- A fixed pin on which one wheel of a 10 t rail cart turns. Distances run outward from the inner boss's far face.
- Inner boss: 60 mm bore, 0 to 20. Outer boss: 75 mm bore, 269 to 289.
- Two sleeves, 60 mm bore, fill 32 to 252 and carry the wheel's bearings at 97.5 and 186.5. They must be clamped inward against a wall at 32.
- Worst wheel load 69 kN: 26% on the first bearing, 74% on the second.
- Grease has to get from the inner end to a groove in the sleeves, 115 to 169.
- Fitted from outside with the wheel in place. Room to 320.
- Dusty; 400 a year.

Bending decides the material. The outer boss takes 39 kN, 92.5 mm from the second bearing: 3.6 kN m on a 60 mm shank is 170 MPa. Tempered 42CrMo4 bar has ample reserve, also at the grease hole.

The pin is turned, 307 long. The 59.96 shank ends at a 74.85 head, whose shoulder lands on the sleeves at 252. The inner end stops 2 mm short of the boss's face. A plate on three M8 screws there bears on the boss, pulls the pin inward and clamps the sleeves. The larger head also lets the whole shank pass through the outer bore.

A 5 mm taper on the tip finds the sleeves and the inner bore. Grease enters at an M12 thread, follows a 10.2 mm drilling and leaves by a 5 mm cross hole at 118, inside the groove. The head ends 20 proud of the outer boss.

CAD program (CadQuery, mm):

```python
"""Axle pin. z = 0 is its inner end, 2 outward from the inner boss's far face, and z runs outward. The _Y values count from the cart's middle."""

import math
import cadquery as cq

WEB_T = 12
BOSS_T = 20
SIDE_Y = 1040
WHEEL_W = 110
WHEEL_Y = 868
HEAD_D, PIN_PROUD = 75, 20
HEAD_PLAY = 0.15
SLIP, LEAD_IN = 0.04, 1  # play of pins and spigots in H7 bores; chamfer at seats
HUB_L = 20
WEB_Y = 803  # the inner web's face toward the wheel
BAY_Y = WEB_Y - WEB_T
PAD_Y = BAY_Y - BOSS_T
HUB_Y = WHEEL_Y + (WHEEL_W - HUB_L) / 2
SPACER_L = HUB_Y - WEB_Y
PIN_D = 60
PIN_TAPER = (2.5, 5)
PIN_SHORT = 2
PIN_Y = PAD_Y + PIN_SHORT
PIN_L = SIDE_Y + BOSS_T + PIN_PROUD - PIN_Y
SHANK_L = HUB_Y + SPACER_L - PIN_Y
KEEPER_PCD = 38
KEEPER_TAP = (8, 20, 26)
GREASE_TAP, GREASE_AT, GREASE_CROSS = (12, 14, 119), 116, 5
TAP_DRILL = {3: 2.5, 4: 3.3, 5: 4.2, 6: 5, 8: 6.8, 10: 8.5, 12: 10.2}


def circle_of(pcd, count, start=0):
    """Evenly spaced places on a pitch circle."""
    turns = [math.radians(start + k * 360 / count) for k in range(count)]
    return [(pcd / 2 * math.cos(a), pcd / 2 * math.sin(a)) for a in turns]


KEEPER_HOLES = circle_of(KEEPER_PCD, 3, 90)


def turned(*points):
    """A round piece from its half section (radius, z)."""
    return cq.Workplane("XZ").polyline(points).close().revolve(360, (0, 0, 0), (0, 1, 0))


def tap_blind(places, size):
    """Blind tapped holes in the inner end, as a cutter: thread, its depth, drilled depth."""
    m, thread, drilled = size
    threads = cq.Workplane("XY").pushPoints(places).circle(m / 2).extrude(thread)
    drills = cq.Workplane("XY").pushPoints(places).circle(TAP_DRILL[m] / 2).extrude(drilled)
    return threads.union(drills)


shank, head = (PIN_D - SLIP) / 2, (HEAD_D - HEAD_PLAY) / 2
grease_cross = cq.Workplane("XZ", origin=(0, 0, GREASE_AT)).circle(GREASE_CROSS / 2).extrude(PIN_D)

result = (
    turned((0, 0), (shank - PIN_TAPER[0], 0), (shank, PIN_TAPER[1]), (shank, SHANK_L), (head - LEAD_IN, SHANK_L), (head, SHANK_L + LEAD_IN),
           (head, PIN_L - LEAD_IN), (head - LEAD_IN, PIN_L), (0, PIN_L))
    .cut(tap_blind([(0, 0)], GREASE_TAP))
    .cut(tap_blind(KEEPER_HOLES, KEEPER_TAP))
    .cut(grease_cross)
)
```
